- 500 a year, outdoors: the uphill end of a roof curb's lower sleeve. It is plumb on a roof rising outwards at 1:12, and tips outwards by up to 4.8° on flatter ones.
- Heights from the roof at the wall; depths from the outer face.
- Welded between side walls 254 mm high, 1023.5 mm apart inside, leaning in 6° above 152 mm.
- Needs an anchor landing at least 60 mm wide, outwards.
- An upper sleeve passes 1 mm outside. Its lower edge is 110 mm up at 1:12 and 170 mm on a flat roof.
- Screws at 0 and ±381 mm across, 70 and 90 mm up, grip an upright face: 3.7 kN vertically or 2 kN sideways in all.
- Screws about 202 and 222 mm up hold only the sleeve; their points reach 15.5 mm inside it.
- A duct hangs 31 mm behind the outer face.

The sleeve comes down to 110 mm here, so the wall can be upright only below that. The knee is at 102 mm, above the 90 mm screw row.

From there it leans in 10°. At 1:12 the wall is then 18.7 mm inside the sleeve at the 202 mm row, clear of the 15.5 mm points. More lean would reach the duct: the top edge already passes it by only 2 mm.

On a flat roof the wall tips outwards by 4.8° and meets the points. Three 48 mm holes, centred 38 mm below the top edge, let each pair through.

The piece is 2 mm galvanised steel, laser cut with its holes and folded twice. The 76 mm foot closes to 85.2° from the wall to suit the rising roof. The ends taper with the side walls.

CAD program (FreeCAD, mm):

```python
"""Base end wall uphill."""

import FreeCAD as App
import Part
from FreeCAD import Vector
from math import atan, cos, degrees, radians, sin, tan

INCH = 25.4
WIDTH = 40.375 * INCH
SHEET = 1.5
WALL = 2
CORNER = 3  # on the corners that stand out
RAIL_PLAY = 0.5  # on either side of the upper sleeve's wall, in the rail that caps it
WALL_SET = SHEET + RAIL_PLAY + WALL  # that rail's inner face to the upper sleeve's outer face
OUT_W = WIDTH + 2 * WALL_SET
IN_W = OUT_W - 2 * WALL
SLOPE = 1 / 12
PITCH = degrees(atan(SLOPE))
FOOT = 3 * INCH
BASE_H = 10 * INCH  # overlaps the upper sleeve by 1.5 in or more at every setting
PLAY = 1  # between the upper sleeve and the plumb part of each base wall
BASE_W = IN_W - 2 * PLAY
KNEE, UPHILL_KNEE = 6 * INCH, 4 * INCH  # above these the walls lean in, which leads the upper sleeve on and lets it tilt
SIDE_LEAN, END_LEAN = 6, 10
COLUMN_PITCH = 15 * INCH
END_COLUMNS = -COLUMN_PITCH, 0, COLUMN_PITCH
POINT_HOLE, POINT_HOLE_DROP = 48, 38  # below the uphill wall's edge, for the points of the sleeve's own screws on flatter roofs
W = WALL / 2


def base_section(knee, lean, fall=0):
    """fall: the angle by which the foot drops away from the wall."""
    heel = Vector(0, -W, W * tan(radians(45 + fall / 2)))
    toe = heel + Vector(0, cos(radians(fall)), -sin(radians(fall))) * (FOOT + W)
    top = Vector(0, -W - (BASE_H - knee) * tan(radians(lean)), BASE_H)
    return [top, Vector(0, -W, knee), heel, toe]


BASE_UPHILL = base_section(UPHILL_KNEE, END_LEAN, -PITCH)


def sheet_face(section, distance):
    """The section's line moved sideways, with sharp corners; positive is towards the foot."""
    runs = [(b - a).normalize() for a, b in zip(section, section[1:])]
    normals = [Vector(0, -r.z, r.y) for r in runs]
    return [
        p + (m + n) * (distance / (1 + m.dot(n)))
        for p, m, n in zip(section, normals[:1] + normals, normals + normals[-1:])
    ]


def folded(section, thickness, length):
    """A length of folded sheet along x; the inside radius is one thickness."""
    inner = sheet_face(section, thickness / 2)
    outer = sheet_face(section, -thickness / 2)
    profile = Part.Face(Part.makePolygon(inner + outer[::-1] + inner[:1]))
    sheet = profile.extrude(Vector(length, 0, 0)).translated(Vector(-length / 2, 0, 0))
    # the knee's corner points outwards, the heel's inwards
    bends = [
        (inner[1], 2 * thickness),
        (outer[1], thickness),
        (inner[2], thickness),
        (outer[2], 2 * thickness),
    ]
    for p, radius in bends:
        edge = min(sheet.Edges, key=lambda e: e.CenterOfMass.distanceToPoint(p))
        sheet = sheet.makeFillet(radius, [edge])
    return sheet


def base_end_wall(section):
    """Between the side walls; it narrows where they lean in, from a little below their knee to leave a weld gap."""
    end, knee, top = BASE_W / 2 - WALL, KNEE - 1.5 * WALL, BASE_H + WALL
    half = [(end, -FOOT), (end, knee), (end - (top - knee) * tan(radians(SIDE_LEAN)), top)]
    points = [Vector(x, -2 * FOOT, z) for x, z in half + [(-x, z) for x, z in reversed(half)]]
    outline = Part.Face(Part.makePolygon(points + points[:1])).extrude(Vector(0, 4 * FOOT, 0))
    wall = folded(section, WALL, BASE_W).common(outline)
    # the two short edges at the tip of the foot
    tip = max(wall.Faces, key=lambda f: f.CenterOfMass.y)
    return wall.makeFillet(CORNER, [e for e in tip.Edges if e.Length < 2 * WALL])


lean = radians(END_LEAN)
up = Vector(0, -sin(lean), cos(lean))
across = Vector(0, cos(lean), sin(lean))
hole_start = BASE_UPHILL[0] - up * POINT_HOLE_DROP - across * WALL
point_holes = [
    Part.makeCylinder(POINT_HOLE / 2, 2 * WALL, hole_start + Vector(x, 0, 0), across)
    for x in END_COLUMNS
]

result = base_end_wall(BASE_UPHILL).cut(point_holes)
Part.show(result)
```
